A load roller of a pallet truck turns on two 6204 ball bearings (20 x 47 x 14) on a fixed 20 mm axle. Inside the roller's hub the bearings' outer rings sit against shoulders 57 mm apart, and the bore between them is 41. Something must hold the inner rings at the same distance, so that side thrust doesn't load the balls against each other.

The inner rings' faces are 28.6 mm across, and seals begin outside that. The roller carries 8 kN, and when the truck turns on the spot it can be pushed sideways with about 4 kN. The floor is dry but dusty, and the roller runs close to it. We need 400 a year.

This is a plain sleeve, turned and drilled from free-cutting bar and zinc-plated.

Its length is the one size that matters. At 57 mm it matches the hub's shoulders, so both rings of each bearing sit in line.

The outside is 26 mm, which keeps it 1.3 mm inside the edge of the inner rings and off the seals. The bore is 20.5, so it slips over the axle with the plating on and doesn't need to fit there.

The ends have a 0.5 chamfer outside, which leaves a ring of 25 over 20.5. The bearings' inner rings are rounded at the bore by up to 1.5 mm, so at worst they touch it only from 23 outward, on about 75 mm². Even all 4 kN of side thrust makes no more than 53 MPa there, so the softest bar that turns well is enough.

The part in build123d (millimetres):

```python
"""Roller spacer."""

from build123d import *

LOAD_ROLLER = 85
BALL = {6204: (20, 28.6, 47, 14), 6005: (25, 32, 47, 12)}  # bore, inner ring, outside, width


def half_section(*points):
    """The section of a turned piece about z, through (diameter, z) or (diameter, z, chamfer)."""
    with BuildSketch(Plane.XZ) as sketch:
        Polygon(*[(p[0] / 2, p[1]) for p in points], align=None)
        for d, z, size in (p for p in points if len(p) > 2):
            chamfer(sketch.vertices().sort_by_distance((d / 2, z, 0))[0], size)
    return sketch.sketch


half = LOAD_ROLLER / 2 - BALL[6204][3]
with BuildPart() as spacer:
    revolve(half_section((20.5, -half), (26, -half, 0.5), (26, half, 0.5), (20.5, half)), Axis.Z)

result = spacer.part
```
